Two of these per toy car, 20,000 a year, join a flat upright that carries the front axle to the chassis plate. Taking the plate's top and the upright's inner face as datums, the plate has M2 screws 5.5 mm in from the upright and the upright has M2 screws 5.5 mm above the plate, both pairs 10 mm apart and in line; the opposite bracket begins 10 mm in from the upright. The axle pushes up with 9.3 N at a point 14.5 mm behind the rear screws, indoors, and nobody is available to drill pieces by hand.

Twenty thousand pieces with holes in two directions rule out sawn and drilled profile. The angle is moulded in ABS, and one slide forms the holes in the standing leg.

The axle's lever loads the rear screw with 9.3 × 24.5 / 10 = 23 N. Over the 5.5 mm from the upright to the foot screw this gives 125 N·mm. Half a leg's length, less its holes, is 6.7 mm wide and 2 mm thick, so the stress is about 28 MPa; ABS bears roughly 40.

Both legs are 10 mm, which brings the foot just up to its opposite number. At 5.5 mm from the heel, the 3.5 mm screw heads in the two legs clear each other by 0.35 mm each way. The inner corner has a 0.5 mm radius, and the standing leg's outer face has no draft, so it lies flat on the upright. Each leg has a third hole between the two in use.

The part in OpenSCAD (millimetres):

```openscad
// Angle. The origin is the middle of the heel; the foot points to +y.

$fn = 96;

RIB_DRAFT = 0.6;
SCREW_HOLE = 2.2;
ANGLE_L = 20;
ANGLE_LEG = 10;
ANGLE_T = 2;
ANGLE_GAUGE = 5.5;
ANGLE_PITCH = 5;
FILLET = 0.5;
eps = 0.1;

// How far the draft has drawn a face in at height z
function draft(z) = (z - ANGLE_T) * tan(RIB_DRAFT);

// Section across the angle: x is the part's y, y is its z
module section() {
    offset(r = -FILLET) offset(delta = FILLET)
        polygon([
            [0, 0],
            [ANGLE_LEG, 0],
            [ANGLE_LEG, ANGLE_T],
            [ANGLE_T, ANGLE_T],
            [ANGLE_T - draft(ANGLE_LEG), ANGLE_LEG],
            [0, ANGLE_LEG]
        ]);
}

// Outline from the front, with drafted ends above the foot
module outline() {
    top = ANGLE_LEG + eps;
    polygon([
        [-ANGLE_L / 2, -eps],
        [ANGLE_L / 2, -eps],
        [ANGLE_L / 2, ANGLE_T],
        [ANGLE_L / 2 - draft(top), top],
        [-ANGLE_L / 2 + draft(top), top],
        [-ANGLE_L / 2, ANGLE_T]
    ]);
}

module screw_hole() {
    translate([0, 0, -eps])
        cylinder(d = SCREW_HOLE, h = ANGLE_T + 2 * eps);
}

module angle() {
    difference() {
        intersection() {
            rotate([90, 0, 90])
                linear_extrude(ANGLE_L + 2 * eps, center = true)
                    section();
            translate([0, ANGLE_LEG + eps, 0])
                rotate([90, 0, 0])
                    linear_extrude(ANGLE_LEG + 2 * eps)
                        outline();
        }
        for (i = [-1:1]) {
            translate([i * ANGLE_PITCH, ANGLE_GAUGE, 0])
                screw_hole();
            translate([i * ANGLE_PITCH, 0, ANGLE_GAUGE])
                rotate([-90, 0, 0])
                    screw_hole();
        }
    }
}

angle();
```
